Forty of these links, hinged end to end, make one endless track of a hand-pushed cart. Heights are from the ground face. The hinge pins are 5 mm in diameter and 50 mm long, with a middle third that swells to 5.2 mm; they lie 7 mm up and 60.5 mm apart. The chain must bend inward by 55 degrees, but backward by only about 3, so that it cannot fold round a reinforcing bar. Every second link bears a flat-bottomed steel channel, 48 mm wide, on its back 12 mm up, held by two 3.5 mm tapping screws 6.9 mm either side of the centre. A step's edge can press with 1.8 kN midway between the pins, and harder in a blow. The hinges get mud and water but no grease. With two tracks a cart, 8,000 are needed a year.

Unlubricated hinges in mud and 8,000 pieces a year point to moulded acetal. One mould makes every link, with screw holes whether or not it bears a channel.

One end has a middle knuckle with a 4.9 mm bore that grips the pin; the other is a fork with 5.4 mm bores that turn on it. Slides form the bores. The tread runs out below the knuckles to within 0.4 mm of the next pad, and these lips butt when the chain bends backward.

A solid block 12 mm thick would sink and cool slowly. It is cored from the back down to a 3.2 mm tread, with slots only 1.4 mm wide between 3.2 mm ribs, because the ribs carry the bending. At 1.8 kN the moment is 1.8 x 60.5 / 4 = 27 N·m; on the slotted section's modulus of about 940 mm³ I estimate 29 MPa, against a yield near 70. A doubled blow would use 58 of that, before the sharp ends of the slots and the screw holes add their share, so it must be tested.

Side faces have 1 degree of draft, and the tread's long edges a 1.8 mm chamfer.

CAD program (CadQuery, mm):

```python
"""Pad. One link of the track. Its tread lips butt on the next pad's if the chain is bent backwards."""

from math import radians, sqrt, tan
import cadquery as cq

PITCH = 60.5
PAD_WIDTH, PAD_HEIGHT, PAD_GAP, PAD_CHAMFER, PAD_EDGE = 50, 12, 0.4, 1.8, 0.6
PAD_DIMPLE_D, PAD_DIMPLE_DEPTH = 14, 0.4
TREAD, PAD_RIB, PAD_END_WALL, PAD_SLOT, PAD_SLOTS, DRAFT = 3.2, 3.2, 2.4, 1.4, 10, 1  # close ribs: with the moving load, one pad bears 1.8 kN on a step's edge
PIN_D, PIN_Z, PIN_GRIP, PIN_PLAY = 5, 7, 0.1, 0.4                   # the middle knuckle grips the pin, and the fork turns on it with play
KNUCKLE_R, KNUCKLE_ROOM, KNUCKLE_X, KNUCKLE_PLAY = 4.6, 4.9, 11.5, 0.4
PAD_PILOT_D, PAD_PILOT_DEPTH, PAD_BOSS_D = 2.7, 8.5, 7.5
PAD_SCREW_X = 1.5 * (PAD_RIB + PAD_SLOT)


def mirrored(half):
    """An outline that is the same left and right, from its right half."""
    return [*half, *((-u, v) for u, v in reversed(half))]


def pad_section():
    """The pad seen along the track: a chamfered tread, and draft above it."""
    side = PAD_WIDTH / 2
    outline = mirrored([(side - PAD_CHAMFER, 0), (side, PAD_CHAMFER), (side - (PAD_HEIGHT - PAD_CHAMFER) * tan(radians(DRAFT)), PAD_HEIGHT)])
    return cq.Workplane("XZ").polyline(outline).close()


def knuckle_gaps(room, end):
    """The gaps beside the knuckles, seen along the track: one in the fork (end 1), two beside the tongue (end -1)."""
    low = KNUCKLE_X + end * KNUCKLE_PLAY / 2
    high = low + end * (PAD_HEIGHT + 1) * tan(radians(DRAFT))
    middle = cq.Workplane("XZ").polyline(mirrored([(low, 0), (high, PAD_HEIGHT + 1)])).close().extrude(PITCH, both=True)
    return room.intersect(middle) if end > 0 else room.cut(middle)


pin, lip = PITCH / 2, (PITCH - PAD_GAP) / 2
heel = (lip, PIN_Z - sqrt(KNUCKLE_R**2 - (PAD_GAP / 2) ** 2))
pad = (
    cq.Workplane("YZ")
    .moveTo(0, 0)
    .lineTo(lip - PAD_EDGE, 0)
    .lineTo(lip, PAD_EDGE)
    .lineTo(*heel)
    .threePointArc((pin + KNUCKLE_R, PIN_Z), (pin, PIN_Z + KNUCKLE_R))
    .lineTo(pin - KNUCKLE_R, PAD_HEIGHT)
    .lineTo(0, PAD_HEIGHT)
    .mirrorY()
    .extrude(PAD_WIDTH / 2 + 1, both=True)
    .intersect(pad_section().extrude(PITCH, both=True))
)

for end in (1, -1):  # room for the next pad's knuckles
    floor, wall = (end * pin, PIN_Z - KNUCKLE_ROOM), (end * (pin - KNUCKLE_ROOM), PIN_Z)
    diagonal = KNUCKLE_ROOM * sqrt(0.5)
    room = (
        cq.Workplane("YZ")
        .moveTo(*floor)
        .threePointArc((end * (pin - diagonal), PIN_Z - diagonal), wall)
        .lineTo(wall[0] - end * 0.7, PAD_HEIGHT + 1)
        .lineTo(end * PITCH, PAD_HEIGHT + 1)
        .lineTo(end * PITCH, floor[1])
        .close()
        .extrude(PAD_WIDTH, both=True)
    )
    pad = pad.cut(knuckle_gaps(room, end))

slots = cq.Workplane("XY", origin=(0, 0, PAD_HEIGHT))  # cored out between ribs
for end in (1, -1):
    for k in range(PAD_SLOTS // 2):
        x = (k + 0.5) * (PAD_RIB + PAD_SLOT)
        start = (PAD_BOSS_D if x == PAD_SCREW_X else PAD_RIB) / 2
        reach = pin - KNUCKLE_ROOM - (0 if end * (x - KNUCKLE_X) > PAD_RIB else PAD_END_WALL)
        y = end * (start + reach) / 2
        slots = slots.pushPoints([(x, y), (-x, y)]).rect(PAD_SLOT, reach - start)
pad = pad.cut(slots.extrude(TREAD - PAD_HEIGHT, taper=0.6 * DRAFT))

for x in (PAD_SCREW_X, -PAD_SCREW_X):
    pilot = cq.Solid.makeCone(
        PAD_PILOT_D / 2 - PAD_PILOT_DEPTH * tan(radians(DRAFT / 2)),
        PAD_PILOT_D / 2 + 0.02,
        PAD_PILOT_DEPTH,
        pnt=cq.Vector(x, 0, PAD_HEIGHT - PAD_PILOT_DEPTH),
    )
    pad = pad.cut(cq.Workplane(obj=pilot))

for y, bore in ((-pin, PIN_D - PIN_GRIP), (pin, PIN_D + PIN_PLAY)):
    pad = pad.cut(cq.Workplane("YZ").moveTo(y, PIN_Z).circle(bore / 2).extrude(PAD_WIDTH / 2 + 1, both=True))

dimple = cq.Solid.makeCone(PAD_DIMPLE_D / 2, PAD_DIMPLE_D / 2 - 2, PAD_DIMPLE_DEPTH)
pad = pad.cut(cq.Workplane(obj=dimple))

result = pad
```
